- The roof of an outdoor patrol robot. It carries tower, column and equipment box, and lifts off with them.
- Datum: centre of the top face; x left, y rearward, mm.
- Body: 376 × 720 outside, with 45° lips along its walls and a 1.6 seal on them. M5 nut mouths lie 14.6 below datum: x ±203 at y −338, −225, −129, −8, 312; y ±375 at x ±150.
- Tower: M6 at x ±48, y −326 and −266. Column: M8 at x ±19, y −8 and 64. A beam lies under each.
- Box: M4 at x ±144, y 119.5 and 299.5.
- 40 mm cable ways: (0, −296), (0, 28), (45, 135).
- 22 mm switches: (−98, −270), (−145, −318), (−148, −270).
- Two 60 mm fans below (±115, −129), with M4 on a 50 square; fingers must stay out. A 12 mm high collar is welded on round each fan's slots against running water, and a hood, held by the M5 at y −129, covers both.
- Load: 30 N m from the column.
- 60 a year.

Rain has to leave the roof outside the seal. The top therefore runs past the walls and folds down at 45° on all four sides, parallel to the lips. The screws pull each 26 mm skirt square on to its seal, and water drips off beyond it. The corners are mitred. The skirts also stiffen the sheet, which helps when it is lifted with its load.

I use 3 mm 5052, laser-cut and folded on a 3 mm radius. The sheet doesn't carry the column's 30 N m by itself: the column's bolts clamp it together with the beam below, which spreads the moment.

Fourteen 5.5 mm holes in the skirts meet the lip nuts. The box's four holes are 5.4 mm, for M4 nuts pressed in from below, because nobody can hold a loose nut there.

Over each fan are five slots, 7 mm wide, which pass air but don't keep out a fingertip by themselves: the blades turn about 8 mm below the top face, and ISO 13857 asks for 20 mm behind a slot this wide. The screwed-on hood keeps fingers out, so the fans must be switched off before it is removed. The outline has a 0.3 mm chamfer brushed on, as the sheet is too long to tumble.

The part in CadQuery (millimetres):

```python
"""Deck."""

import math
import cadquery as cq

HULL_X = 188
HULL_Y = 360
WALL = 3
EDGE_BREAK = 0.3  # brushed on to the outline of each outer sheet that is too long for the tumbler
OVERHANG, SKIRT, SKIRT_SCREW = 7, 26, 16  # the skirts fall at 45 degrees; SKIRT_SCREW is measured down them
DECK_SCREW_Y, DECK_SCREW_X = (-338, -225, -8, 312), 150
HOOD_Y = -129
FAN_X = 115
FAN_PITCH = 50
TOWER_Y = -296
TOWER_BOLTS = (48, 30)
STOP_AT, START_AT, KEY_AT, BUTTON_HOLE = (-98, -270), (-145, -318), (-148, -270), 22.3
PAN_Y = 28
COLUMN_BOLTS = (19, 36)
CABLE_HOLE = 40
BOX_Y = (93, 326)
BOX_SCREWS, BOX_CABLE_AT = (144, 90), (45, 135)
CLEAR = {2: 2.4, 3: 3.4, 4: 4.5, 5: 5.5, 6: 6.6, 8: 9, 10: 11}
CLINCH = {4: (5.4, 7.9, 2), 5: (6.4, 8.7, 2), 6: (8.7, 11, 4)}  # shank, body, height
SIDES = (1, -1)
FANS = [(side * FAN_X, HOOD_Y) for side in SIDES]
BOX_MID = sum(BOX_Y) / 2


def polar(radius, angle):
    return radius * math.cos(math.radians(angle)), radius * math.sin(math.radians(angle))


def corners(x, y, middle=(0, 0)):
    return [(middle[0] + a * x, middle[1] + b * y) for a in SIDES for b in SIDES]


setback = 2 * WALL * math.tan(math.radians(22.5))


def flange(edge_x, half, screws):
    """A mitred 45 degree skirt that bends down from the +x edge of the top, with screw holes at the given y."""
    t, leg = WALL, SKIRT - setback
    cos, sin = polar(1, 45)
    bend = (
        cq.Workplane("XZ", origin=(edge_x, 0, -2 * t))
        .moveTo(0, t)
        .lineTo(0, 2 * t)
        .threePointArc(polar(2 * t, 67.5), polar(2 * t, 45))
        .lineTo(*polar(t, 45))
        .threePointArc(polar(t, 67.5), (0, t))
        .close()
        .extrude(half - t / 2, both=True)
    )

    # local x runs along the edge, local y down the skirt
    plane = cq.Plane(
        origin=(edge_x + 2 * t * sin, 0, -2 * t + 2 * t * cos),
        xDir=(0, 1, 0),
        normal=(-sin, 0, -cos),
    )
    near, far = [half + t * sin + s * cos - 0.3 for s in (t, leg)]
    edge = [(t / 2 - half, 0), (half - t / 2, 0), (near, t), (far, leg), (-far, leg), (-near, t)]
    flat = (
        cq.Workplane(plane)
        .polyline(edge)
        .close()
        .pushPoints([(y, SKIRT_SCREW - setback) for y in screws])
        .circle(CLEAR[5] / 2)
        .extrude(t)
        .edges()
        .filter(
            lambda e: e.geomType() == "LINE"
            and e.Length() > WALL + 1
            and plane.toLocalCoords(e.Center()).y > t
        )
        .chamfer(EDGE_BREAK)
    )
    return bend.union(flat)


x, y = HULL_X + OVERHANG - setback, HULL_Y + OVERHANG - setback
deck = (
    cq.Workplane("XY")
    .rect(2 * x, 2 * y)
    .extrude(-WALL)
    .pushPoints([STOP_AT, START_AT, KEY_AT])
    .hole(BUTTON_HOLE)
    .pushPoints([(0, TOWER_Y), (0, PAN_Y), BOX_CABLE_AT])
    .hole(CABLE_HOLE)
    .pushPoints(corners(*TOWER_BOLTS, (0, TOWER_Y)))
    .hole(CLEAR[6])
    .pushPoints(corners(*COLUMN_BOLTS, (0, PAN_Y)))
    .hole(CLEAR[8])
    .pushPoints(corners(*BOX_SCREWS, (0, BOX_MID)))
    .hole(CLINCH[4][0])
    .pushPoints([p for fan in FANS for p in corners(FAN_PITCH / 2, FAN_PITCH / 2, fan)])
    .hole(CLEAR[4])
)

# Air slots over each fan; the hood above them keeps fingers out.
for fan_x, fan_y in FANS:
    for k in range(-2, 3):
        slot = (
            cq.Workplane("XY", origin=(fan_x, fan_y + 10 * k, 0))
            .box((52, 48, 34)[abs(k)], 7, 2 * WALL)
            .edges("|Z")
            .fillet(3)
        )
        deck = deck.cut(slot)

side_skirt = flange(x, y, (*DECK_SCREW_Y, HOOD_Y))
end_skirt = flange(y, x, (-DECK_SCREW_X, DECK_SCREW_X)).rotate((0, 0, 0), (0, 0, 1), 90)

result = (
    deck.union(side_skirt)
    .union(side_skirt.mirror("YZ"))
    .union(end_skirt)
    .union(end_skirt.mirror("XZ"))
)
```
